- Outer half of a clamp that hangs a drone's full tank, with battery and pump, on a landing leg.
- Datum: the leg's axis at the clamp's middle; z away from the tank, y along the leg.
- Leg: carbon tube, 20 mm outside, thin-walled, undrilled here, leaning 21 degrees from upright.
- The inner half, 42 x 28 mm, ends at z = -0.5 and has clear holes at (-15, 0), (15, -8.5) and (15, 8.5).
- Behind these holes the tank has M4 threads, which start 24 mm or less behind the axis and run to 32 mm.
- Load: 170 N downward at full thrust on each front clamp, which bears the most. It must not slip along the leg.
- Comes off with hand tools. Hosed down, pesticide, sun.
- 4,000 a year.

Nothing crosses the leg here, so friction alone holds the tank. Along the leg 170 N is 159 N. With two gripping faces at a friction of 0.2, the screws must press with 159 / 0.4, about 400 N, which three M4 screws give with ease.

The clamp is a half shell in PA6-GF30, 28 mm long, with a 3.5 mm wall over the tube. Its face stops 0.5 mm short of the axis. That leaves 1 mm between the halves, so the screws squeeze the tube and not each other's faces.

The screw heads seat at z = 10, on a round boss at one side and a flat ear at the other. An M4 x 40 screw then reaches 30 mm behind the axis and has 6 mm of thread even where this starts deepest. The ear would be a solid lump of nylon, so a pocket between its two screws is cored out from the split face. All the holes draw the same way, so the mould needs no slides.

CAD program (CadQuery, mm):

```python
"""Tank clamp."""

import cadquery as cq

DRAFT = 0.6
SPLIT = 0.5
LEG_D = 20
TANK_CLAMP_Y = 15
TANK_CLAMP_L = 28
CAP_SEAT = 10
TANK_EAR_PITCH = 17  # of the two screws in each clamp's flat rear ear; the clamp is a loose half, with a third screw in front

TANK_CLAMP_SCREWS = [(-TANK_CLAMP_Y, 0), (TANK_CLAMP_Y, -TANK_EAR_PITCH / 2), (TANK_CLAMP_Y, TANK_EAR_PITCH / 2)]
EAR_POCKET = cq.Sketch().rect(6, 7).vertices().fillet(1)

wide, long = TANK_CLAMP_Y + 6, TANK_CLAMP_L / 2

plan = cq.Sketch().rect(2 * wide, 2 * long).vertices().fillet(3)
envelope = cq.Workplane("XY", origin=(0, 0, SPLIT)).placeSketch(plan).extrude(20 - SPLIT, taper=1)

flange = cq.Workplane("XY").box(2 * wide + 2, TANK_CLAMP_L, 3.5, centered=(True, True, False))
ear = cq.Workplane("XY").box(wide + 1, TANK_CLAMP_L, CAP_SEAT, centered=(False, True, False))
boss = (
    cq.Workplane("XY", origin=(0, 0, SPLIT))
    .pushPoints(TANK_CLAMP_SCREWS[:1])
    .circle(10 / 2)
    .extrude(CAP_SEAT - SPLIT, taper=1)
)

leg = cq.Workplane("XZ").circle(LEG_D / 2).extrude(20, both=True)
pocket = (
    cq.Workplane("XY", origin=(TANK_CLAMP_Y + 0.5, 0, SPLIT))
    .placeSketch(EAR_POCKET)
    .extrude(CAP_SEAT - 3 - SPLIT, taper=1)
)
screws = cq.Workplane("XY").pushPoints(TANK_CLAMP_SCREWS).circle(4.7 / 2).extrude(CAP_SEAT, taper=DRAFT)

clamp = (
    cq.Workplane("XZ")
    .circle((LEG_D + 7) / 2)
    .extrude(long, both=True)
    .union(flange)
    .union(ear)
    .union(boss)
    .intersect(envelope)
    .cut(leg)
    .cut(pocket)
    .cut(screws)
)

result = clamp
```
